The air cylinder on a DN500 vacuum gate valve needs a housing for a 150 mm piston at up to 7 bar, which also encloses the stem's bellows and lets room air reach it. Heights are from the valve's bonnet, which has four M12 threads on a 154 mm circle: a bellows flange 111.9 mm across is clamped up to 8 mm; a 96 mm bellows moves below 183 mm; a 44.95 mm guide bush sits from 190 to 259 mm; the piston runs from 264 to 420 mm; and a 179.8 mm cover with eight M6 screws on a 165 mm circle fills 438 to 450 mm. G1/8 air fittings serve 262 and 422 mm, and M8 x 1 reed switches sense the piston's magnet at 290.5 and 414.5 mm; room is 198 mm front to back, and 50 are needed a year.

Piston, bush and bellows must share one axis, so a single piece holds all three. At 50 a year it is turned from 6061-T6 bar, which needs no casting pattern. Aluminium also lets the switches sense the magnet through the wall. The bore is honed and hard anodised against seal wear.

The cylinder wall is 18 mm thick to take the threads: the air ports are drilled 13 mm deep and the switch holes 13.5 mm. Even if only 4.5 mm were left all round, 7 bar would cause just 0.7 × 150 / (2 × 4.5) = 12 MPa.

Below the cylinder, a 69 mm floor holds the bush. The neck narrows to 124 mm, so the M12 screws and their key can reach the 13 mm foot. Air lifts the cover with 12.4 kN, which pulls the neck's 10 mm wall with 12,400 / 3,580 = 3.5 MPa.

A 4 mm hole through the neck lets the bellows breathe and vents any air that passes the bush.

The air ports face sideways. At the back of the valve, their fittings would reach 113 mm from the axis, 14 mm beyond the room's 198 / 2 = 99 mm. The switches sit 35° round from the ports, so they reach only 74 mm towards the back. The four foot holes would also let the housing go on a quarter turn wrong, so it must be bolted on with its fittings pointing sideways.

The part in FreeCAD (millimetres):

```python
"""Housing."""

import FreeCAD as App
import Part
from FreeCAD import Vector
from math import cos, radians, sin, tan

CORE = {5: 4.2, 6: 5, 8: 6.8, 10: 8.5, 12: 10.2, 16: 14}
CLEAR = {5: 5.8, 6: 6.6, 8: 9, 10: 11, 12: 13.5}
RUN_OUT = 3
BOLT = 12
FOOT_CIRCLE = 154
CYLINDER_D, CYLINDER_H, NECK_D, FOOT_D, FOOT_H = 186, 450, 124, 182, 13
NECK_H, SHOULDER_H, NECK_R, SHOULDER_R = 72, 108, 15, 50
ROOM_D, ROOM_H, FLOOR_H, PISTON_BORE, STROKE = 104, 190, 259, 150, 124
BASE_D = 112
BASE_H = 8
GUIDE_D = 45
COLLAR_H = 5
PISTON_T = 32
MAGNET_Z = 24
MAGNET_W = 5
LID_D = 180
LID_T = 12
LID_CIRCLE = 165
LID_SCREWS = 8
LID_THREAD = 17
AIR_THREAD = 9.73
AIR_CORE = 8.8
AIR_DEPTH = 10
SPOT_D = 18
SPOT_H = 1
AIR_WAY = 2  # throttles the gate to 4 s shutting and 7 s opening
SWITCH_ANGLE, SWITCH_DEPTH, SWITCH_HOLE, BREATHER_D, BREATHER_H = 145, 12, 13.5, 4, 50
PISTON_H = FLOOR_H + COLLAR_H  # the piston lands on the guide bush's collar, which rests on the floor
LID_H = CYLINDER_H - PISTON_H - PISTON_T - STROKE
AIR_PORTS, AIR_WAY_L = (FLOOR_H + 3, CYLINDER_H - LID_H + 2), (CYLINDER_D - PISTON_BORE) / 2 + 1
SWITCHES = [PISTON_H + MAGNET_Z + MAGNET_W / 2 + s for s in (0, STROKE)]


def polar(start, length, angle):
    return start[0] + length * cos(radians(angle)), start[1] + length * sin(radians(angle))


LID_HOLES = [polar((0, 0), LID_CIRCLE / 2, (i + 0.5) * 360 / LID_SCREWS) for i in range(LID_SCREWS)]
DOWN = Vector(0, 0, -1)
OVER = 1  # each drill starts this far outside the surface


def blind(d, depth, point, direction=DOWN):
    return Part.makeCylinder(d / 2, depth + OVER, point - direction * OVER, direction)


def tapped(d, depth, point, direction=DOWN, core=None):
    return [blind(d, depth, point, direction),
            blind(core or CORE[d], depth + RUN_OUT, point, direction)]


def on_cylinder(height, angle=180, d=CYLINDER_D):
    """The point on the round wall and the direction into it; 180 degrees faces sideways in the valve."""
    x, y = polar((0, 0), d / 2, angle)
    return Vector(x, y, height), Vector(-x, -y, 0).normalize()


def rounded(before, corner, after, radius):
    """Start, middle and end of the arc that rounds a corner."""
    a = (before - corner).normalize()
    b = (after - corner).normalize()
    half = a.getAngle(b) / 2
    middle = (a + b).normalize()
    return (corner + a * (radius / tan(half)),
            corner + middle * (radius / sin(half) - radius),
            corner + b * (radius / tan(half)))


def housing_outline():
    """Half section of the bottle shape: x is the radius."""
    foot = [Vector(0, 0, 0), Vector(FOOT_D / 2, 0, 0), Vector(FOOT_D / 2, 0, FOOT_H),
            Vector(NECK_D / 2, 0, FOOT_H)]
    neck = Vector(NECK_D / 2, 0, NECK_H)
    shoulder = Vector(CYLINDER_D / 2, 0, SHOULDER_H)
    top = Vector(CYLINDER_D / 2, 0, CYLINDER_H)
    centre = Vector(0, 0, CYLINDER_H)
    neck_arc = rounded(foot[-1], neck, shoulder, NECK_R)
    shoulder_arc = rounded(neck, shoulder, top, SHOULDER_R)
    top_arc = rounded(shoulder, top, centre, 2)
    edges = Part.makePolygon(foot + [neck_arc[0]]).Edges
    edges += [Part.Arc(*neck_arc).toShape(),
              Part.makeLine(neck_arc[2], shoulder_arc[0]),
              Part.Arc(*shoulder_arc).toShape(),
              Part.makeLine(shoulder_arc[2], top_arc[0]),
              Part.Arc(*top_arc).toShape()]
    edges += Part.makePolygon([top_arc[2], centre, foot[0]]).Edges
    return Part.Face(Part.Wire(edges))


housing = housing_outline().revolve(Vector(0, 0, 0), Vector(0, 0, 1), 360)

cuts = [
    Part.makeCylinder(GUIDE_D / 2, CYLINDER_H),
    Part.makeCylinder(ROOM_D / 2, ROOM_H),
    Part.makeCylinder(BASE_D / 2, BASE_H),
    blind(PISTON_BORE, CYLINDER_H - FLOOR_H, Vector(0, 0, CYLINDER_H)),
    blind(LID_D, LID_T, Vector(0, 0, CYLINDER_H)),
    Part.makeCone(GUIDE_D / 2, GUIDE_D / 2 + 0.6, 0.6, Vector(0, 0, FLOOR_H - 0.6)),
    Part.makeCone(PISTON_BORE / 2, PISTON_BORE / 2 + 1, 3,
                  Vector(0, 0, CYLINDER_H - LID_T - 3)),  # lead-in for the seals
]
for x, y in LID_HOLES:
    cuts += tapped(6, LID_THREAD, Vector(x, y, CYLINDER_H - LID_T))
for i in range(4):
    x, y = polar((0, 0), FOOT_CIRCLE / 2, i * 90)
    cuts.append(blind(CLEAR[BOLT], FOOT_H, Vector(x, y, FOOT_H)))
for h in AIR_PORTS:
    point, inward = on_cylinder(h)
    cuts.append(blind(SPOT_D, SPOT_H, point, inward))
    cuts += tapped(AIR_THREAD, AIR_DEPTH, point, inward, AIR_CORE)
    cuts.append(blind(AIR_WAY, AIR_WAY_L, point, inward))
for h in SWITCHES:
    point, inward = on_cylinder(h, SWITCH_ANGLE)
    cuts.append(blind(8, SWITCH_DEPTH, point, inward))
    cuts.append(blind(7, SWITCH_HOLE, point, inward))
point, inward = on_cylinder(BREATHER_H, d=NECK_D)
cuts.append(blind(BREATHER_D, 14, point, inward))

for tool in cuts:
    housing = housing.cut(tool)

result = housing
Part.show(result)
```
